- Lower half of a toy's hollow arm, split lengthwise. It also carries the lever that swings the arm.
- Datum: the shoulder axis in the seam plane, distances along the arm.
- Shoulder: bores 6.6 mm across on both sides, from 7.0 to 10.7 mm off the arm's centre.
- Drive: a fork 4.8 mm high, 16 mm inboard of the shoulder, pushing with up to 13.4 N. It pushes vertically; in mid swing the arm hangs 38° below level.
- Upper half: a screw boss at 21 mm, 5.4 mm across, screwed from below.
- Glove: opening 19.7 mm across at 47 to 50 mm. A screw tube 8.4 mm across passes through the wrist at 55 mm and takes a 90 N pull.
- Two 1 mm wires enter at the shoulder. A cable tie with a 5 × 4.7 × 3.6 mm head must stop a tug on them.
- 120,000 a year.

ABS holds the bearing and lever sizes and is stiff enough in a 1.7 mm wall. The arm swells to 23 mm and narrows to about 19 mm at the wrist to enter the glove.

Each half carries half of both trunnions, 6.4 mm across, so the seam runs through the bearing and neither half needs a slide. The root is solid up to 7.6 mm past the shoulder axis, except for a 2.2 mm channel for the wires. Just beyond it, ribs form a pocket for the tie's head, and a pull on the wires bears on the root.

The lever is set at 38° to the arm, so it is level in mid swing. It is 4 mm thick with a 4.6 mm round nose for the fork, and deepens toward the root. There 13.4 N × 11 mm on a modulus of 12 mm³ gives about 12 MPa.

A sunk well at 21 mm takes the screw's head. The wrist has a 9.1 mm hole, so the glove's own screw tube locks it on.

The part in CadQuery (millimetres):

```python
"""Arm lower."""

import math
import cadquery as cq

THIN = 1.7  # the arm's wall
DRAFT = 1.0  # bosses, ribs and deep pockets
FAR = 150  # past any piece
SCREW_D = 2.6
WELL_D, WELL_BORE, WELL_FLOOR, WELL_SPIGOT = 8.4, 5.6, 1.6, 1.2  # the sunk seat of a screw's head
RUN = 0.1
WIRE_D = 1.0
ARM_SLOPE = 38
ARM_LEVER = 16
ARM = [(-5, 6), (3, 6.2), (8, 7.7), (14.5, 10.5), (25, 11.7), (37.5, 10.8), (48, 9.6), (61, 9.1)]
ARM_SCREW = 21
ARM_ROOT, ARM_CHANNEL = 7.6, 2.2
ARM_TIE = 10.1  # the tie on the glove's lead, which bears on the root when the lead is pulled
CABLE_TIE_HEAD_W = 4.7
TRUNNION_D, TRUNNION_FROM, TRUNNION_TO, NOSE_D = 6.4, 6.8, 10.4, 4.6
GLOVE_SCREW = 55
ARM_SEAT = cq.Plane(origin=(ARM_SCREW, 0, -WELL_FLOOR), xDir=(1, 0, 0), normal=(0, 1, 0))  # its y runs down the well


def bar(w, h, z0, z1, draft=DRAFT):
    """A rib along z that is w x h at z0 and widens by draft toward z1."""
    more = 2 * abs(z1 - z0) * math.tan(math.radians(draft))
    return (
        cq.Workplane("XY", origin=(0, 0, z0))
        .rect(w, h)
        .workplane(offset=z1 - z0)
        .rect(w + more, h + more)
        .loft(ruled=True)
    )


def turned(plane, points):
    """A body turned about the plane's y from its outline (radius, y)."""
    return cq.Workplane(plane).polyline(points).close().revolve(360, (0, 0, 0), (0, 1, 0))


def well(seat, long, spigot=WELL_SPIGOT):
    """The tube in which a screw's head sinks; its spigot centres the boss."""
    low = -WELL_FLOOR - spigot
    wide = WELL_D / 2 + (long - low) * math.tan(math.radians(DRAFT))
    return turned(seat, [(0, low), (WELL_D / 2, low), (wide, long), (0, long)])


def well_bore(seat, long, spigot=WELL_SPIGOT):
    r, hole, slope = WELL_BORE / 2, SCREW_D / 2 + 0.15, math.tan(math.radians(DRAFT))
    under = [(hole, -WELL_FLOOR), (r, -WELL_FLOOR), (r + 0.25, -WELL_FLOOR - spigot - 0.1), (0, -WELL_FLOOR - spigot - 0.1)]
    return turned(seat, [(0, long), (r + long * slope, long), (r, 0), (hole, 0), *under])


def arm_body(inset):
    ends = 0.5 if inset else 0
    points = [(x + ends * ((k == len(ARM) - 1) - (k == 0)), r - inset) for k, (x, r) in enumerate(ARM)]
    return (
        cq.Workplane("XZ")
        .spline(points)
        .lineTo(points[-1][0], 0)
        .lineTo(points[0][0], 0)
        .close()
        .revolve(360, (0, 0, 0), (1, 0, 0))
    )


def arm_half():
    """Half the arm with half of each trunnion, and its hole for the glove's screw. Its root is solid but for the lead's channel."""
    collar = [(0, 0), (TRUNNION_D / 2 + 1.2, 0), (TRUNNION_D / 2 + 1.2, TRUNNION_FROM), (TRUNNION_D / 2, TRUNNION_FROM), (TRUNNION_D / 2, TRUNNION_TO - 0.4), (TRUNNION_D / 2 - 0.4, TRUNNION_TO), (0, TRUNNION_TO)]
    below = cq.Workplane("XY").box(2 * FAR, 2 * FAR, FAR, centered=(True, True, False)).translate((0, 0, -FAR))
    behind_root = cq.Workplane("XY").box(FAR, 2 * FAR, 2 * FAR, centered=(False, True, True)).translate((ARM_ROOT, 0, 0))
    trunnions = turned(cq.Plane.XY(), collar).mirror("XZ", union=True)
    glove_hole = cq.Workplane("XY", origin=(GLOVE_SCREW, 0, -20)).circle((WELL_D + 0.7) / 2).extrude(40)
    return (
        arm_body(0)
        .intersect(below)
        .union(trunnions.intersect(below))
        .cut(arm_body(THIN).intersect(behind_root))
        .cut(bar(2 * ARM_ROOT + 4, 2 * (WIRE_D + RUN), -ARM_CHANNEL, 1, 3))
        .cut(glove_hole)
    )


def lever():
    side = cq.Workplane("XZ", origin=(0, 2, 0))
    blade = side.polyline([(-ARM_LEVER, -1.3), (-5, -3), (-4, 0), (-5.5, 1.3), (-ARM_LEVER, 1.3)]).close().extrude(4)
    nose = cq.Workplane("XZ", origin=(-ARM_LEVER, 2, 0)).circle(NOSE_D / 2).extrude(4)
    return blade.union(nose).rotate((0, 0, 0), (0, 1, 0), -ARM_SLOPE)


ribs = well(ARM_SEAT, 14)
for y in (1.65, -4.65):  # with the end rib, a pocket for the tie's head
    ribs = ribs.union(bar(CABLE_TIE_HEAD_W + 1.9, 1, -ARM_CHANNEL, -12).translate((ARM_TIE, y, 0)))
end_rib = bar(1, 6.3, -ARM_CHANNEL - 0.2, -12).translate((ARM_TIE + CABLE_TIE_HEAD_W / 2 + 0.65, -1.5, 0))
ribs = ribs.union(end_rib).intersect(arm_body(THIN / 2))

result = arm_half().union(ribs).union(lever()).cut(well_bore(ARM_SEAT, 14))
```
